Behind an air motor, one piece must lead 6 bar supply air forward, keep it from the exhaust flowing outside, and clamp the motor in its housing with an estimated 2 kN; 1,000 a year. Counted rearward from the motor plate's clamping face, the plate has a 32.3 mm spigot with an O-ring, reaching 4.5 mm forward, and an air port out to 14.25 mm radius; the 37 mm housing bore has an M38 x 0.75 thread from 3.5 mm, which the rear cap occupies from 11 mm; and the cap has a 34 mm bore, then an 18 mm socket from 24 to 29.5 mm. Inside, a governor sweeps 13.7 mm radius to 17.5 mm and 9 mm to 21.5 mm; its 10 mm stem ends at 28.7 mm in a floating bush, 13 mm across and 5.7 mm long, seated at 23.5 mm, whose 17 mm rear flange has flats 13.2 mm apart.

Supply inside and exhaust outside call for a thin bell, sealed at both ends. It is turned from aluminium 6061-T6 to save mass, with thread and clamping face in one chucking so that it presses squarely, and anodised.

The 28.6 mm bore clears the plate's port and leaves 0.6 mm round the governor. With 31 mm outside, the wall is 1.2 mm. Clamping loads it most, between thread and face: 2,000 N / 112 mm² = 18 MPa. Air pushes the guide back with 0.6 MPa x π/4 x (32.4² - 18²) = 340 N, well below the clamping force.

The thread is 5 mm long and ends before the rear cap's. Three recesses through it pass the exhaust and give a peg spanner its grip. In front, a 32.4 mm skirt with a lead-in slides over the plate's O-ring. Behind, a 17.8 mm spigot carries its own O-ring in the cap's socket. Its 13.5 mm pocket lets the bush float 0.25 mm each way, and a 13.7 mm slot keeps the bush from turning.

The part in CadQuery (millimetres):

```python
"""Air guide. z runs rearward from the motor plate's back end, 2 mm behind its clamping face."""

from math import cos, radians, sin
import cadquery as cq

PLAY = 0.1
MOTOR_BEARING = (8, 22, 7, 12.5)  # 608
GLAND_DEPTH = 1.15
GLAND_W = 2
BODY_D, HOUSING_L = 41, 110  # clamping diameter, h7
STOP_Z = 42.5
CAP_M = 38
CAP_PITCH = 0.75
CYLINDER_L = 36
WEB = 3
PLATE_L = WEB + MOTOR_BEARING[2]
FLANGE_L = 3.5
RECESSES = 3
SKIRT_BORE, PLATE_SPIGOT_Z = 32.4, 8
MOTOR_X = STOP_Z + FLANGE_L
REAR_PLATE_X = MOTOR_X + CYLINDER_L
GOVERNOR_X = REAR_PLATE_X + PLATE_L
BOSS_Z = 4
GUIDE_SOCKET = 18
SOCKET_FLOOR = 9.5
GUIDE_FACE, SKIRT_Z = PLATE_SPIGOT_Z - PLATE_L, FLANGE_L + 0.4 - PLATE_L
GUIDE_SHOULDER, GUIDE_END = HOUSING_L + BOSS_Z - 0.5 - GOVERNOR_X, HOUSING_L + SOCKET_FLOOR - 0.3 - GOVERNOR_X
SKIRT_D, BELL_D, BELL_BORE, BELL_Z = 34.4, 31, 28.6, 16
NECK_D, NECK_BORE, NECK_Z = 24, 22.5, GUIDE_SHOULDER - 1.3
GUIDE_THREAD, GUIDE_RELIEF = (CAP_M, CAP_PITCH, 2, 7), (BELL_D, -0.5, 2)
GUIDE_RECESS = (19.6, 18, -18, 8)  # exhaust ways through the thread, and the grip of a peg spanner
BUSH_D, BUSH_POCKET, STEM_HOLE = 13, 13.5, 10.8  # the stem centres the seal bush and the air seats it
BUSH_FLANGE_L = 1
BUSH_AF = 13.2
BUSH_SLOT_W, BUSH_SLOT_DEPTH = BUSH_AF + BUSH_POCKET - BUSH_D, BUSH_FLANGE_L + 0.2  # keeps the bush from turning
GUIDE_GLAND = (GUIDE_SOCKET - 2 * GLAND_DEPTH, GUIDE_END - 2 - GLAND_W, GUIDE_END - 2)
GUIDE_OUT = [(SKIRT_D, SKIRT_Z, 0.3), (SKIRT_D, GUIDE_THREAD[2]), (CAP_M, GUIDE_THREAD[2], 0.5), (CAP_M, GUIDE_THREAD[3], 0.5),
             (BELL_D, GUIDE_THREAD[3]), (BELL_D, BELL_Z + 0.7), (NECK_D, GUIDE_SHOULDER),
             (GUIDE_SOCKET - 2 * PLAY, GUIDE_SHOULDER), (GUIDE_SOCKET - 2 * PLAY, GUIDE_END, 0.4)]
GUIDE_IN = [(SKIRT_BORE + 0.8, SKIRT_Z), (SKIRT_BORE, SKIRT_Z + 1), (SKIRT_BORE, GUIDE_FACE), (BELL_BORE, GUIDE_FACE),
            (BELL_BORE, BELL_Z), (NECK_BORE, NECK_Z), (STEM_HOLE, NECK_Z, 0.3),
            (STEM_HOLE, GUIDE_SHOULDER), (BUSH_POCKET, GUIDE_SHOULDER), (BUSH_POCKET, GUIDE_END)]


def polar(radius, angle):
    return radius * cos(radians(angle)), radius * sin(radians(angle))


def chamfered(outline):
    """The (radius, z) corners of an outline, with its chamfers cut."""
    corners, points = [cq.Vector(d / 2, z) for d, z, *_ in outline], []
    for i, (corner, (_, _, *size)) in enumerate(zip(corners, outline)):
        sides = corners[i - 1], corners[(i + 1) % len(corners)]
        points += [corner + (side - corner).normalized() * size[0] for side in sides] if size else [corner]
    return [(p.x, p.y) for p in points]


def groove(root, start, end, open_to=BODY_D + 1):
    return cq.Workplane("XY", origin=(0, 0, start)).circle(open_to / 2).circle(root / 2).extrude(end - start)


def arc_slot(radius, start, end, width, length):
    """A round-ended slot along an arc that runs clockwise from start to end."""
    inner, outer, middle = radius - width / 2, radius + width / 2, (start + end) / 2
    (x1, y1), (dx1, dy1) = polar(radius, start), polar(width / 2, start + 90)
    (x2, y2), (dx2, dy2) = polar(radius, end), polar(width / 2, end - 90)
    return (
        cq.Workplane("XY")
        .moveTo(*polar(outer, start))
        .threePointArc(polar(outer, middle), polar(outer, end))
        .threePointArc((x2 + dx2, y2 + dy2), polar(inner, end))
        .threePointArc(polar(inner, middle), polar(inner, start))
        .threePointArc((x1 + dx1, y1 + dy1), polar(outer, start))
        .close()
        .extrude(length)
    )


guide = (
    cq.Workplane("XZ")
    .polyline(chamfered(GUIDE_OUT + GUIDE_IN[::-1]))
    .close()
    .revolve(360, (0, 0, 0), (0, 1, 0))
    .cut(groove(*GUIDE_GLAND))
    .cut(groove(*GUIDE_RELIEF))
)

recess = arc_slot(*GUIDE_RECESS, BELL_Z)
for k in range(RECESSES):
    guide = guide.cut(recess.rotate((0, 0, 0), (0, 0, 1), k * 360 / RECESSES))

# takes the seal bush's flats
guide = guide.cut(cq.Workplane("XY", origin=(0, 0, GUIDE_END)).box(BODY_D, BUSH_SLOT_W, 2 * BUSH_SLOT_DEPTH))

result = guide
```
